- Carries a drone's metal-detector windings on the end of a boom. Datum: coil centre, top face; the boom comes from -x, underneath.
- Two D-shaped windings, section 5 × 3. Each follows half of an oval, 310 × 230 on its centreline, and returns straight along x, 15 beyond the middle, so they overlap and cross, one on the other. They are potted in resin.
- A 1 mm cover closes the top.
- A 4.5 mm cable enters from -x; its boot seat is 6.4. A drain wire takes its screen to a copper tape, 10 × 0.2, stuck to the floor and +x end of the middle and turned out 5 under the cover. Joints need 50 × 28 in the middle.
- Boom eye: axis along y, 30 below the top, 16 wide, for an 8 mm plastic bolt, with a rubber washer each side squeezed to 1.7.
- The boom also supports the underside, 10 below the top, at x -126 (y ±20) and at x 22 to 31. A cable tie, 4 wide, binds the coil to it at x -126.
- Landing load 10 N. No metal; light and open to the wind. 80 a year.

The windings set the plan: an oval rim of 320 × 240 mm and two straight bars, 10 mm wide, with a hub in the middle. Bridges and spokes tie these together, and the rest is left open to save weight and let wind through.

It is printed in PA12 powder, which doesn't conduct and gives channels and bolt ears in one piece without tooling.

The channels are 6.6 mm wide, so resin flows 0.8 mm either side of a winding and 1.7 mm of wall remains. They are 7.2 mm deep: where the windings cross they stack 6 mm high. The floor is 1.8 mm. A pocket of 52 × 30 mm in the hub takes the joints. The windings fill 2.5 mm of it at each side, which leaves 25 mm clear to the full depth; the outer 1.5 mm of the joints pass over the lower winding, where 4.2 mm is free, and under the upper one, where 3 mm is.

Two ears, 5 mm thick, reach down to the eye. Their inner faces are 9.7 mm from the middle, which is half the eye plus a squeezed washer. The flat underside rests on the boom's two supports, which stop it from tilting either way. They only push, so the ears and the tie must hold the coil down on them. With the tie slack, 10 N at the far rim pulls 10 × 129 / 31 = 42 N on the bolt: 21 N an ear, or 0.3 MPa beside its hole, which PA12 bears easily.

Graphite paint in the channels and under the cover screens the windings, with gaps left in every loop of it, so that none forms a shorted turn. The copper tape joins both coats to the cable's screen; its end lies in a recess 0.2 mm deep, so that the cover sits flat.

The part in CadQuery (millimetres):

```python
"""Coil housing."""

import math
import cadquery as cq

M8_CLEAR = 8.4
TUBE_Z = 54  # the boom's axis above the ground, as the drone stands
COIL_Z = TUBE_Z + 30
EYE_D = 22
EYE_W = 16
EAR_T = 5
WASHER_GAP = 1.7
COIL_L, COIL_W, COIL_H, COIL_END_R, RIM_W = 320, 240, 10, 100, 10
BAR_Y, BAR_SLOT_END, COIL_HUB_L, COIL_HUB_W = 15, 137, 66, 54
BRIDGE_X, BRIDGE_Y, BRIDGE_W, SPOKE_END, SPOKE_W = 30, 50, 14, (57, 108), 8
WINDOW_R, HORN_R = 3, 9
COVER_T = 1
CHANNEL_W = 6.6
CHANNEL_FLOOR = 1.8
WINDING_R = 10
JUNCTION_L = 52
BOOT_SEAT_D = 6.4
TAPE_W, TAPE_T, TAPE_TAB = 10, 0.2, 5
SIDES = (-1, 1)
CORNERS = [(-1, -1), (1, -1), (1, 1), (-1, 1)]


def oval(inset):
    """The coil's outline of four arcs, that far inside its edge."""
    a, b = COIL_L / 2, COIL_W / 2
    side_r = ((a - COIL_END_R) ** 2 + b ** 2 - COIL_END_R ** 2) / (2 * (b - COIL_END_R))
    turn = math.atan2(side_r - b, a - COIL_END_R)
    x = a - COIL_END_R + (COIL_END_R - inset) * math.cos(turn)
    y = (COIL_END_R - inset) * math.sin(turn)
    return (
        cq.Workplane("XY")
        .moveTo(x, -y)
        .threePointArc((a - inset, 0), (x, y))
        .threePointArc((0, b - inset), (-x, y))
        .threePointArc((-a + inset, 0), (-x, -y))
        .threePointArc((0, -b + inset), (x, -y))
        .close()
    )


def coil_plate(height):
    """Rim, twin bars, hub, two bridges and four spokes."""
    windows = (
        oval(RIM_W).extrude(height)
        .cut(cq.Workplane("XY").rect(COIL_L, 2 * BAR_Y + RIM_W).extrude(height))
        .edges("|Z").filter(lambda e: abs(e.Center().y) < BAR_Y + RIM_W)
        .fillet(HORN_R)
        .cut(cq.Workplane("XY").rect(COIL_HUB_L, COIL_HUB_W).extrude(height))
        .cut(cq.Workplane("XY").rarray(1, 2 * BRIDGE_Y, 1, 2).rect(2 * BRIDGE_X, BRIDGE_W).extrude(height))
        .cut(cq.Workplane("XY").rarray(COIL_HUB_L - SPOKE_W, 1, 2, 1).rect(SPOKE_W, 2 * BRIDGE_Y).extrude(height))
    )
    for i, j in CORNERS:
        root = (i * (COIL_HUB_L - SPOKE_W) / 2, j * BRIDGE_Y)
        end = (i * SPOKE_END[0], j * SPOKE_END[1])
        dx, dy = end[0] - root[0], end[1] - root[1]
        spoke = (
            cq.Workplane("XY")
            .pushPoints([((root[0] + end[0]) / 2, (root[1] + end[1]) / 2)])
            .slot2D(math.hypot(dx, dy) + SPOKE_W, SPOKE_W, math.degrees(math.atan2(dy, dx)))
            .extrude(height)
        )
        windows = windows.cut(spoke)

    def is_corner(e):
        """Not the rim's smooth joints, nor the slight kink from hub to spoke."""
        x, y = abs(e.Center().x), abs(e.Center().y)
        return x < COIL_END_R and (abs(x - COIL_HUB_L / 2) > 0.6 or y < COIL_HUB_W / 2 - 0.1)

    windows = windows.edges("|Z").filter(is_corner).fillet(WINDOW_R)
    bar_slots = (
        cq.Workplane("XY")
        .rarray(BAR_SLOT_END + COIL_HUB_L / 2, 1, 2, 1)
        .rect(BAR_SLOT_END - COIL_HUB_L / 2, 2 * BAR_Y - RIM_W)
        .extrude(height)
        .edges("|Z").fillet(WINDOW_R + 2)
    )
    return oval(0).extrude(height).cut(windows).cut(bar_slots)


def d_loop(width):
    """The way of one winding: half the rim, and back along the bar beyond the middle."""
    def d(grow):
        return (
            oval(RIM_W / 2 - grow).extrude(COIL_H)
            .cut(cq.Workplane("XY").center(0, -BAR_Y - grow - COIL_W / 2).rect(COIL_L, COIL_W).extrude(COIL_H))
            .edges("|Z").edges("<Y").fillet(WINDING_R + grow)
        )
    return d(width / 2).cut(d(-width / 2))


def channels():
    loop = d_loop(CHANNEL_W)
    return loop.union(loop.rotate((0, 0, 0), (0, 0, 1), 180))


def make_screen_tape():  # stuck to the junction's floor and end, and turned out under the cover: it joins both coats of graphite to the drain wire
    floor, end, top = CHANNEL_FLOOR - COIL_H, JUNCTION_L / 2, -COVER_T
    return (
        cq.Workplane("XZ")
        .polyline([(end - 2 * TAPE_TAB, floor), (end, floor), (end, top - TAPE_T), (end + TAPE_TAB, top - TAPE_T), (end + TAPE_TAB, top),
                   (end - TAPE_T, top), (end - TAPE_T, floor + TAPE_T), (end - 2 * TAPE_TAB, floor + TAPE_T)])
        .close()
        .extrude(TAPE_W / 2, both=True)
    )


floor, axis = CHANNEL_FLOOR - COIL_H, TUBE_Z - COIL_Z
housing = coil_plate(COIL_H - COVER_T).translate((0, 0, -COIL_H))
housing = housing.cut(channels().translate((0, 0, floor)))
# junction of cable and windings
housing = housing.cut(
    cq.Workplane("XY", origin=(0, 0, floor)).box(JUNCTION_L, 2 * BAR_Y, COIL_H, centered=(True, True, False))
)
housing = housing.cut(make_screen_tape())
housing = housing.cut(
    cq.Workplane("YZ", origin=(-COIL_HUB_L / 2, 0, -(COIL_H + COVER_T) / 2))
    .circle(BOOT_SEAT_D / 2)
    .extrude((COIL_HUB_L - JUNCTION_L) / 2, both=True)
)
for s in SIDES:  # ears
    ear = (
        cq.Workplane("XZ")
        .workplane(offset=s * (EYE_W / 2 + WASHER_GAP + EAR_T / 2))
        .moveTo(-EYE_D, -COIL_H)
        .lineTo(EYE_D, -COIL_H)
        .lineTo(EYE_D / 2, axis)
        .threePointArc((0, axis - EYE_D / 2), (-EYE_D / 2, axis))
        .close()
        .moveTo(0, axis)
        .circle(M8_CLEAR / 2)
        .extrude(EAR_T / 2, both=True)
    )
    housing = housing.union(ear)

result = housing
```
